Where a servo's lead leaves its case, the wires need protection from the plastic edge and from sharp bends.

- Wires: three, each 1.3 mm across, side by side in a flat row.
- Case wall: up to 1.3 mm thick. The opening is 5.7 mm wide and 2.5 mm high, and is split by the case's seam, so the part can be laid in before the case closes.
- Once closed, the part must stay put when the lead is tugged, grip the wires and cover the opening.
- Room: 8 mm outside the wall and 3.5 mm behind it.
- Environment: -10 to 55 °C, with the lead flexing during fitting.
- Quantity: 100,000 a year.

The split opening allows a part with a flange on both sides of the wall, which holds it against pull in either direction. The outer flange is 6.8 x 4 mm and covers the opening. The inner one is 6.8 x 3.6 mm.

Between them the neck is 1.4 mm long and 3 mm high. The 2.5 mm opening squeezes it by a sixth, onto the wires. That needs a soft material, so it is moulded in TPE.

Outside, a sleeve runs 3.7 mm past the flange and tapers by 4° a side, so it grows more flexible toward its end and spreads the bend. The boot stands 4.8 mm out of the wall in all.

The wires' way is a flat slot, 3.9 x 1.3 mm at the outer end. It widens inward by 0.5° a side so that a side core can draw out.

The part in FreeCAD (millimetres):

```python
"""Boot."""

import math

import FreeCAD as App
import Part
from FreeCAD import Vector

DRAFT = 0.5
EDGE_R = 0.2
FLANGE_W = 6.8
FLANGE_H = 4
FLANGE_T = 1.1
FLANGE_R = 0.3
SLEEVE_W, SLEEVE_H, SLEEVE_L, SLEEVE_R, SLEEVE_TAPER = 5.7, 3, 3.7, 1.2, 4
NECK_L = 1.4
INNER_FLANGE_T = 0.9
WIRE_D = 1.3


def rounded_rectangle(width, height, radius, y):
    """Wire of a rounded rectangle across the Y axis."""
    x, z = width / 2, height / 2
    a, b = x - radius, z - radius
    m = radius * math.sqrt(0.5)
    return Part.Wire([
        Part.LineSegment(Vector(-a, y, -z), Vector(a, y, -z)).toShape(),
        Part.Arc(Vector(a, y, -z), Vector(a + m, y, -b - m), Vector(x, y, -b)).toShape(),
        Part.LineSegment(Vector(x, y, -b), Vector(x, y, b)).toShape(),
        Part.Arc(Vector(x, y, b), Vector(a + m, y, b + m), Vector(a, y, z)).toShape(),
        Part.LineSegment(Vector(a, y, z), Vector(-a, y, z)).toShape(),
        Part.Arc(Vector(-a, y, z), Vector(-a - m, y, b + m), Vector(-x, y, b)).toShape(),
        Part.LineSegment(Vector(-x, y, b), Vector(-x, y, -b)).toShape(),
        Part.Arc(Vector(-x, y, -b), Vector(-a - m, y, -b - m), Vector(-a, y, -z)).toShape(),
    ])


def slot(radius, y):
    """Wire of a slot around the three wires."""
    a = WIRE_D
    return Part.Wire([
        Part.LineSegment(Vector(-a, y, -radius), Vector(a, y, -radius)).toShape(),
        Part.Arc(Vector(a, y, -radius), Vector(a + radius, y, 0), Vector(a, y, radius)).toShape(),
        Part.LineSegment(Vector(a, y, radius), Vector(-a, y, radius)).toShape(),
        Part.Arc(Vector(-a, y, radius), Vector(-a - radius, y, 0), Vector(-a, y, -radius)).toShape(),
    ])


def boot_bore():
    """The way of the three wires, drafted toward the inside."""
    length = SLEEVE_L + FLANGE_T + NECK_L + INNER_FLANGE_T
    growth = length * math.tan(math.radians(DRAFT))
    return Part.makeLoft([
        slot(WIRE_D / 2, -FLANGE_T - SLEEVE_L),
        slot(WIRE_D / 2 + growth, NECK_L + INNER_FLANGE_T),
    ], True, True)


flange = Part.Face(rounded_rectangle(FLANGE_W, FLANGE_H, FLANGE_R, 0)).extrude(Vector(0, -FLANGE_T, 0))
inset = SLEEVE_L * math.tan(math.radians(SLEEVE_TAPER))
sleeve = Part.makeLoft([
    rounded_rectangle(SLEEVE_W, SLEEVE_H, SLEEVE_R, -FLANGE_T),
    rounded_rectangle(SLEEVE_W - 2 * inset, SLEEVE_H - 2 * inset, SLEEVE_R - inset, -FLANGE_T - SLEEVE_L),
], True, True)
boot = flange.fuse(sleeve).removeSplitter()
boot = boot.makeFillet(EDGE_R, [e for e in boot.Edges if abs(e.CenterOfMass.y + FLANGE_T) < EDGE_R])

# Neck and inner flange
neck = Part.Face(rounded_rectangle(SLEEVE_W, SLEEVE_H, FLANGE_R, 0)).extrude(Vector(0, NECK_L, 0))
inner_flange = Part.Face(
    rounded_rectangle(FLANGE_W, FLANGE_H - 2 * EDGE_R, FLANGE_R, NECK_L)
).extrude(Vector(0, INNER_FLANGE_T, 0))
boot = boot.multiFuse([neck, inner_flange]).removeSplitter()

result = boot.cut(boot_bore())
Part.show(result)
```
